Motor cables of a welding arm's wrist run through a hollow steel spindle. Where they leave it they bend sideways, and they would chafe on its end. A lining for that mouth is needed.

- Spindle: 45 mm bore, with an end face 48 mm across.
- The bundle is 8 mm thick, of fine PTFE-covered wires. It twists by 200° each way as the spindle turns.
- At least 35 mm must stay open, so that the cable plugs pass.
- The lining turns with the spindle. It must hold without screws or glue, and stay tight from 5 °C up to a warm gearbox.
- Number: 3,000 a year.

The wires need a smooth flare and the spindle needs a lining that grips it over a range of temperature. The second point picks the material. An acetal bush would shrink about 0.07 mm more than the steel between 20 and 5 °C, which nearly uses up a light press fit. Phenolic laminate loses only about 0.01 mm, and it is kind to the wires.

The shank is 45.08 mm across and 22 mm long, so it goes in with 0.08 mm of interference. A 51 mm collar, 6 mm thick, stops it on the end face and covers the steel edge.

Inside, the mouth narrows in steps of slope from 47 to 39 mm, and the far end opens again to 42 mm, so no square edge meets the bundle. The 39 mm throat passes the plugs and leaves a 3 mm wall.

It is turned from tube.

CAD program (OpenSCAD, mm):

```openscad
// J4 cable bush.

$fn = 180;

LEAD_IN = 0.5;
SPINDLE_BORE = 45;

flange_d = 51;
spigot_d = SPINDLE_BORE + 0.08;
bottom = -6;
top = 22;

// Profiles as [diameter, z]
outside = [
    [flange_d - 2 * LEAD_IN, bottom],
    [flange_d, bottom + LEAD_IN],
    [flange_d, -LEAD_IN],
    [flange_d - 2 * LEAD_IN, 0],
    [spigot_d, 0],
    [spigot_d, top - LEAD_IN],
    [spigot_d - 2 * LEAD_IN, top]
];

// The bore, from the top down
bore = [
    [42, top],
    [39, 18],
    [39, 1],
    [40.5, -3],
    [43, -5],
    [47, bottom]
];

module cable_bush() {
    rotate_extrude()
        polygon([for (p = concat(outside, bore)) [p[0] / 2, p[1]]]);
}

cable_bush();
```
